A hand wheel column bolts to the top of a welded steel mast; the piece it bolts to is yours.

Use the column's axis as datum, with the plane under the column's flange as zero height. The mast's two side sheets, 3 thick, have inner faces at x = ±35. Their top edges lie in that plane, from 54.7 in front of the axis to 42 behind it. The column's body, 50 in diameter, drops through your part with an encoder of the same diameter below. Its flange is 72 in diameter and 5 thick, with four holes for M5 × 12 screws on a 61 circle, at 45° to the side sheets.

A rider who holds on may pull 300 N along the axis at the rim, 150 from the axis. Indoors, with damp air. One per machine, 400 machines a year.

Four threads and a weld to thin sheets are what this plate has to offer, so it is laser-cut from S235, tapped, and welded in between the sheets. Bare S235 would rust in the damp air, so the plate is painted with the mast after welding, with its threads plugged.

It is 70 mm wide, the full gap, and runs from 54 mm in front of the axis to 40 mm behind, just within the sheets' top edges. Its top is flush with them, so the flange, which is 1 mm wider than the plate at each side, lies flat. A weld bead under it would lift it, so the top seams stay bare for 20 mm in front of the axis and 20 mm behind, and are welded from there to the plate's ends.

The pull makes 300 × 0.15 = 45 N m. It is hardest on a screw when the rider pulls in line with it: that screw and the one opposite, 61 mm apart, turn this into 45 / 0.061 = 740 N, and its quarter of the pull adds 75 N. These 815 N are a tenth of what an M5 screw of class 8.8 bears. An M5 × 12 screw leaves 7 mm below the flange. At 8 mm thick the plate takes all of that in thread, without nuts that nobody could reach inside the mast.

The 50.6 mm hole lets column and encoder pass with 0.3 mm all round. It leaves 9.7 mm of plate at each side.

CAD program (build123d, mm):

```python
"""Column plate. Its underside is at z = 0, so the plane under the column's flange is at z = 8. The front is toward -y."""

import math
from build123d import *

def sin(degrees):
    return math.sin(math.radians(degrees))


def cos(degrees):
    return math.cos(math.radians(degrees))


def tan(degrees):
    return math.tan(math.radians(degrees))


def mirrored(*half):
    """A whole outline from its half at +x."""
    return [*half, *((-x, *rest) for x, *rest in reversed(half))]


def ring(radius, count, start=0):
    return [(radius * cos(start + 360 * k / count), radius * sin(start + 360 * k / count)) for k in range(count)]


MAST_W = 76
MAST_T = 3
MAST_IN = MAST_W / 2 - MAST_T
COLUMN_D = 50
COLUMN_SCREWS = ring(30.5, 4, 45)
PLATE_T = 8


def outline(*corners):
    """A face through corners (x, y) or (x, y, radius)."""
    ends = []
    for before, here, after in zip(corners[-1:] + corners[:-1], corners, corners[1:] + corners[:1]):
        p = Vector(here[:2])
        if len(here) < 3 or not here[2]:
            ends.append((p, None, p))
            continue
        a, b = (Vector(before[:2]) - p).normalized(), (Vector(after[:2]) - p).normalized()
        half = a.get_angle(b) / 2
        ends.append((p + a * here[2] / tan(half), p + (a + b).normalized() * (here[2] / sin(half) - here[2]), p + b * here[2] / tan(half)))
    edges = []
    for (start, middle, end), following in zip(ends, ends[1:] + ends[:1]):
        if middle is not None:
            edges.append(Edge.make_three_point_arc(start, middle, end))
        if (following[0] - end).length > 1e-6:
            edges.append(Edge.make_line(end, following[0]))
    face = Face(Wire(edges))
    return face if face.normal_at().Z > 0 else -face


def holes(diameter, spots):
    with Locations(*spots):
        Circle(diameter / 2, mode=Mode.SUBTRACT)


with BuildPart() as plate:
    with BuildSketch():
        add(outline(*mirrored((MAST_IN, -54), (MAST_IN, 40))))
        holes(COLUMN_D + 0.6, [(0, 0)])
        holes(5, COLUMN_SCREWS)
    extrude(amount=PLATE_T)

result = plate.part
```
